This part joins a gripping pad to the end of a robot's flat jaw and backs the pad's two force sensors. Its datum is a #4-40 thread in the jaw's upper face; the jaw is 9.5 mm wide there. The grip plane lies 11.3 mm inward from it, the jaw's square end 4.47 mm. The pad is 12.7 mm wide, 22 mm high and 2.9 mm thick, centred 2.2 mm below the jaw's top, and presses on film discs 7.6 mm across and 0.4 mm thick, 6.2 mm above and below its centre. It must float 0.2 mm on two shoulder screws put in from behind, 3.4 mm to each side of centre. Their shoulders are 2.36 mm thick and 2.38 mm long and seat 2.6 mm behind the grip plane; the heads are 3.97 x 1.2 mm. Grip reaches 22 N anywhere on the pad. Two a year.

The sensors need a stiff flat wall behind the whole pad, and the jaw offers only its top. So the bracket is a 12.7 x 22 mm wall with an ear that lies on the jaw, milled in one piece from 6061.

The wall's thickness follows from the screws. Their heads sit in 4.2 mm wells, 2 mm deep, which leave 1.48 mm of floor; that floor sets the 0.2 mm float. With the pad pressed home the heads are still 0.6 mm below the back, so they can't touch the jaw. Together this makes a wall of 3.48 mm. The 2.5 mm screw holes lie between the two sensors, about 2 mm clear of each.

The ear is 3 mm thick and as wide as the jaw, with a round end. Grip at the pad's lower edge acts 14.7 mm from the ear's middle; across the screw hole that gives about 34 MPa.

The part in FreeCAD (millimetres):

```python
"""Tip bracket. The origin is its screw on the jaw's top; the contact plate lies toward -y."""

import FreeCAD as App
import Part
from FreeCAD import Vector

NO4_CLEAR = 3.1  # clearance drill
KEEPER_L, KEEPER_HOLE, FLOAT = 2.38, 2.5, 0.2  # the pad slides on the shoulders of screws that are drawn tight
JAW_W = 9.5
TIP_Y, PAD_W, PAD_H, PAD_T, PAD_Z, TIP_EAR_T, PAD_SCREW_X = 11.3, 12.7, 22.0, 2.9, -2.2, 3.0, 3.4
KEEPER_HEAD, KEEPER_ROOM = (3.97, 1.2), 0.6  # with the pad on its sensors the heads lie so far inside the bracket, more than the film is thick
KEEPER_WELL = 4.2
TIP_SENSOR_T = 0.4
PAD_BOSS_H = 0.3
BACKING_Y = PAD_T - PAD_BOSS_H + KEEPER_L + KEEPER_HEAD[1] + KEEPER_ROOM
BACKING_T = BACKING_Y - PAD_T - TIP_SENSOR_T


def drill(shape, points, direction, d, depth):
    """Holes that go from the points into the shape."""
    return shape.cut([Part.makeCylinder(d / 2, depth, p, direction) for p in points])


back = BACKING_Y - TIP_Y
backing = Part.makeBox(PAD_W, BACKING_T, PAD_H, Vector(-PAD_W / 2, back - BACKING_T, PAD_Z - PAD_H / 2))

r = JAW_W / 2
outline = Part.Wire([
    Part.LineSegment(Vector(-r, back, 0), Vector(r, back, 0)).toShape(),
    Part.LineSegment(Vector(r, back, 0), Vector(r, 0, 0)).toShape(),
    Part.Arc(Vector(r, 0, 0), Vector(0, r, 0), Vector(-r, 0, 0)).toShape(),
    Part.LineSegment(Vector(-r, 0, 0), Vector(-r, back, 0)).toShape(),
])
ear = Part.Face(outline).extrude(Vector(0, 0, TIP_EAR_T))

bracket = backing.fuse(ear).removeSplitter()
bracket = drill(bracket, [Vector(0, 0, TIP_EAR_T)], Vector(0, 0, -1), NO4_CLEAR, TIP_EAR_T)
keepers = [Vector(x, back, PAD_Z) for x in (-PAD_SCREW_X, PAD_SCREW_X)]
bracket = drill(bracket, keepers, Vector(0, -1, 0), KEEPER_HOLE, BACKING_T)
bracket = drill(bracket, keepers, Vector(0, -1, 0), KEEPER_WELL, BACKING_T + TIP_SENSOR_T + PAD_BOSS_H + FLOAT - KEEPER_L)

result = bracket
Part.show(result)
```
